The burner fan in a heater draws its air through a round inlet in the side plate of its housing. When the hood is off for service the fan is within reach, so the inlet needs a cover. The same cover carries the shutter that sets the air.

From the fan's axis:
- Inlet 100 mm across; the wheel spins 7 mm behind the cover's inner face.
- Four M5 screws on a 73 mm radius, at 45° to the horizontal.
- The shutter is a flat 120° sector of 54 mm radius. It turns on an M5 screw on the axis, which needs a thread in the cover, and must be able to swing out of the air's way.
- 72 m³/h has to pass, at no more than about 8 m/s with the shutter open.
- A 12 mm test finger must not enter.

We need 1,500 a year.

If the shutter is to get out of the way, it needs somewhere to park. So I leave a 120° sector of the disc blank and perforate the rest. Swung one way the shutter covers only the edges of a few openings; swung the other it closes about half of them.

The openings are 8 mm squares, which stop a 12 mm finger. There are 48 of them, 31 cm² in all, so 0.02 m³/s passes at 6.5 m/s. The webs between are 1.5 mm, equal to the sheet's thickness, about as thin as I want to laser cut them.

The middle stays solid for a press-in M5 nut in a 6.4 mm hole. The disc is 162 mm across, which leaves 5 mm of metal outside the screw holes.

It is flat 1.5 mm DC01, laser cut, tumbled to take the burrs off and zinc plated.

The part in FreeCAD (millimetres):

```python
"""Guard."""

import math

import FreeCAD as App
import Part
from FreeCAD import Vector

M5_CLEAR = 5.5
CLINCH_HOLE = 6.4
T = 1.5
FAN_EYE = 100
GUARD_D = 162
GUARD_SCREW_R = 73
MESH = 8
MESH_PITCH = 9.5
SHUTTER_ANGLE = 120


def sin(angle):
    return math.sin(math.radians(angle))


def cos(angle):
    return math.cos(math.radians(angle))


def ring(radius, angles):
    return [(radius * cos(a), radius * sin(a)) for a in angles]


GUARD_SCREWS = ring(GUARD_SCREW_R, (45, 135, 225, 315))

cells = [(MESH_PITCH * (i + 0.5), MESH_PITCH * (j + 0.5)) for i in range(-6, 6) for j in range(-6, 6)]
holes = [Part.makeCylinder(CLINCH_HOLE / 2, T)]
holes += [Part.makeCylinder(M5_CLEAR / 2, T, Vector(x, y, 0)) for x, y in GUARD_SCREWS]
holes += [
    Part.makeBox(MESH, MESH, T, Vector(x - MESH / 2, y - MESH / 2, 0))
    for x, y in cells
    if 14 < math.hypot(x, y) < FAN_EYE / 2 - 3 and math.degrees(math.atan2(-y, -x)) % 360 > SHUTTER_ANGLE
]
guard = Part.makeCylinder(GUARD_D / 2, T).cut(holes)

result = guard
Part.show(result)
```
